- Foot of a toy robot, 113 g and 184 mm tall on two feet; also the tail end of the truck it folds into.
- Datum: ankle axis, x along it, y toward the toe, z up, truck form.
- Calf: an eye 4.4 mm wide and 3 mm in radius, flat above and underneath, on a 2 x 14 mm pin, knurled to 2.2 mm across, that must stay fixed in the foot. Travel 90°, with a stop at each end.
- In truck form the calf's end is at y -5.5 and its floor at z -4.1. Two slots in the floor, 3.7 to 5.9 mm either side of the middle, deepen from about z -3 at y -19 to z 0.6 at the end.
- The other foot's space begins 14 mm to one side; a wheel is 8.5 mm to the other, behind y -2. The wheel's axle boss, 5 mm across at y -13 and z -3.2, begins 6.5 mm from the middle and hangs below the calf's floor.
- Must stand on a 5° slope; centre of mass about 110 mm up.
- 67 N on any edge.
- 400,000 a year.

Standing needs a long sole, but in truck form the calf fills the space behind the ankle. So the heel is a thin plate that folds under the calf: z -6 to -4.3, reaching back to y -21. With the toe at y 17.4 the sole is 38.4 mm long. With the weight over its middle the robot tips at atan(19.2 / 110) = 10°.

The plate alone would fail. 67 N at its end has a 16.5 mm lever, 1,106 N·mm, and a section 13.5 × 1.7 mm would see about 170 MPa. Two ribs, 1.8 mm wide, use the calf's slots. They bring it to about 33 MPa, under ABS's yield of 42.

The pin presses into 1.97 mm holes on both sides of a hub 14.2 mm wide. Between them is a 4.6 mm slot, whose end is the stop at 90°. In truck form the heel is the stop: it closes its 0.2 mm gap to the calf's floor after 0.5°, before the slot's floor, 0.1 mm under the eye, can touch at 1.3°.

The toe is 26.2 mm wide and hollow from below. Two slides in the mould form the side panels and the pin's holes.

The model, in build123d:

```python
"""Foot."""

import math
from functools import cache
from build123d import *

ARC = "arc"  # outlines are lists of (u, v), (u, v, corner radius) or (u, v, ARC), a point that an arc passes through
WALL = 1.5
DRAFT, FINE = 1, 0.6  # on walls; on ribs and the ankle's slot
LINE_W = 0.45
PLAY = 0.1
KNURL_HOLE = 1.97
ANKLE_HALF = 2.2
ANKLE_R = 3
FOOT_PLAN, SOLE = [(7.1, -4.5, 0.8), (7.1, 2.1), (13.1, 2.2), (13.1, 17.4, 2.2)], -6
FOOT_SIDE = [(-5, -7), (19, -7), (19, -1), (0.5, 2.7), (-2.5, 3), (-5, 1)]
FOOT_ROUND, FOOT_LINE = 1.6, [(3.7, -4.3), (12.3, -4.7), (12.3, -1.8), (3.7, -0.9)]
FOOT_ROOM = [(11.4, 4.5), (11.4, 15.6, 1)]
HEEL, HEEL_Z = [(5.8, -21, 1.2), (6.1, -11), (6.9, -3)], -4.3  # it lies under the calf in truck form
HEEL_RIB, HEEL_RIB_X = [(-20, -5), (-19, -3.4), (-12.5, -1), (-4, 0.6), (-4, -5)], (3.9, 5.7)  # two; they fold into roofed slots of the calf


def spot(axis, at, u, v):
    return Vector({"x": (at, u, v), "y": (u, at, v), "z": (u, v, at)}[axis])


def rect(u0, u1, v0, v1, r=0):
    return [(u0, v0, r), (u1, v0, r), (u1, v1, r), (u0, v1, r)]


def flip(outline):
    return [(-p[0], *p[1:]) for p in reversed(outline)]


def whole(half):
    return half + flip(half)


def pair(outline):
    return outline, flip(outline)


def shift(outline, du, dv=0):
    return [(p[0] + du, p[1] + dv, *p[2:]) for p in outline]


def corners(outline):
    """Each point with the directions that lead to and from it."""
    points = [Vector(p[0], p[1]) for p in outline]
    return [(p, (p - points[k - 1]).normalized(), (points[(k + 1) % len(points)] - p).normalized()) for k, p in enumerate(points)]


def mitre(before, after):
    return Vector(-before.Y - after.Y, before.X + after.X) / (1 + before.dot(after))


def inset(outline, by):
    """The outline moved inward all round; its corner radii follow."""
    hand = math.copysign(1, sum(a[0] * b[1] - a[1] * b[0] for a, b in zip(outline, outline[1:] + outline[:1])))
    moved = []
    for (p, before, after), old in zip(corners(outline), outline):
        q, r = p + mitre(before, after) * by * hand, old[2] if len(old) > 2 else 0
        if r and r != ARC:
            r = max(r - by * hand * math.copysign(1, before.cross(after).Z), 0.15)
        moved.append((q.X, q.Y, r))
    return moved


def sketch(axis, at, outline):
    chain = []
    for (p, before, after), point in zip(corners(outline), outline):
        r = point[2] if len(point) > 2 else 0
        if r and r != ARC:
            half = math.acos(before.dot(after)) / 2
            middle = p + (after - before).normalized() * r * (1 / math.cos(half) - 1)
            chain += [(p - before * r * math.tan(half), False), (middle, True), (p + after * r * math.tan(half), False)]
        else:
            chain.append((p, r == ARC))
    chain = [(spot(axis, at, p.X, p.Y), on_arc) for p, on_arc in chain]
    edges = []
    for (a, a_on_arc), (b, on_arc), (c, _) in zip(chain, chain[1:] + chain[:1], chain[2:] + chain[:2]):
        if not a_on_arc:
            edges.append(Edge.make_three_point_arc(a, b, c) if on_arc else Edge.make_line(a, b))
    return Face(Wire(edges))


def lean(depth, draft=FINE):
    return abs(depth) * math.tan(math.radians(draft))


def pad(axis, start, end, *outlines, draft=0, mode=Mode.ADD):
    """Extrudes the outlines from start to end; with draft they lean inward on the way."""
    for outline in outlines:
        if draft:
            loft([sketch(axis, start, outline), sketch(axis, end, inset(outline, lean(end - start, draft)))], ruled=True, mode=mode)
        else:
            extrude(sketch(axis, start, outline), abs(end - start), dir=spot(axis, end - start, 0, 0).normalized(), mode=mode)


def pocket(axis, start, end, *outlines, draft=0):
    pad(axis, start, end, *outlines, draft=draft, mode=Mode.SUBTRACT)


def trim(axis, start, end, outline, draft=0):
    pad(axis, start, end, outline, draft=draft, mode=Mode.INTERSECT)


def turn(axis, centre, profile, mode=Mode.ADD):
    """Revolves (radius, place along the axis) about the line through centre."""
    u, v = centre
    if axis == "x":
        face = sketch("y", u, [(p[1], v + p[0], *p[2:]) for p in profile])
    elif axis == "y":
        face = sketch("x", u, [(p[1], v + p[0], *p[2:]) for p in profile])
    else:
        face = sketch("y", v, [(u + p[0], *p[1:]) for p in profile])
    revolve(face, Axis(spot(axis, 0, u, v), spot(axis, 1, 0, 0)), mode=mode)


def hole(axis, centre, mouth, floor, d, draft=0, lead=0, far_lead=0):
    """A round hole, d across at its mouth, with lead-in chamfers."""
    way, r = math.copysign(1, floor - mouth), d / 2 - lean(floor - mouth, draft)
    start = [(d / 2 + lead, mouth), (d / 2, mouth + way * lead)] if lead else [(d / 2, mouth)]
    end = [(r, floor - way * far_lead), (r + far_lead, floor)] if far_lead else [(r, floor)]
    turn(axis, centre, [(0, mouth), *start, *end, (0, floor)], Mode.SUBTRACT)


def foot_room(wall=0):
    with BuildPart() as room:
        pad("z", SOLE, 3, inset(whole(FOOT_ROOM), wall), draft=DRAFT)
        trim("x", -15, 15, shift(FOOT_SIDE, 0, -WALL - wall))
    return room.part


@cache
def make_foot():
    hub = FOOT_PLAN[0][0]
    with BuildPart() as foot:
        pad("z", SOLE, 4, whole(FOOT_PLAN), draft=DRAFT)
        trim("x", -15, 15, FOOT_SIDE)
        instep = foot.faces().filter_by(lambda f: f.normal_at().Z > 0.9).sort_by(SortBy.AREA)[-1]
        fillet(instep.edges().filter_by(lambda e: e.center().Y > FOOT_PLAN[2][1] + 1), FOOT_ROUND)
        pad("z", SOLE, HEEL_Z, whole(HEEL), draft=DRAFT)
        with BuildPart(mode=Mode.PRIVATE) as ribs:
            pad("z", HEEL_Z - 1, 1, *pair(rect(*HEEL_RIB_X, HEEL[0][1], 0)), draft=FINE)
            trim("x", -hub, hub, HEEL_RIB)
        add(ribs.part)
        add(foot_room(), mode=Mode.SUBTRACT)
        # the slot's end stops the ankle at 90 degrees; in truck form the heel meets the calf before the slot's floor does
        pad("z", -ANKLE_R - PLAY, 4, rect(-ANKLE_HALF - PLAY, ANKLE_HALF + PLAY, -5, ANKLE_R + PLAY / 4), draft=-FINE, mode=Mode.SUBTRACT)
        for s in (1, -1):
            pocket("x", s * 14, s * (FOOT_PLAN[2][0] - 0.5), FOOT_LINE)
            pad("x", s * 12, s * (FOOT_PLAN[2][0] - 0.15), inset(FOOT_LINE, LINE_W))
            hole("x", (0, 0), s * hub, 0, KNURL_HOLE, lead=0.5)
    return foot.part


result = make_foot()
```
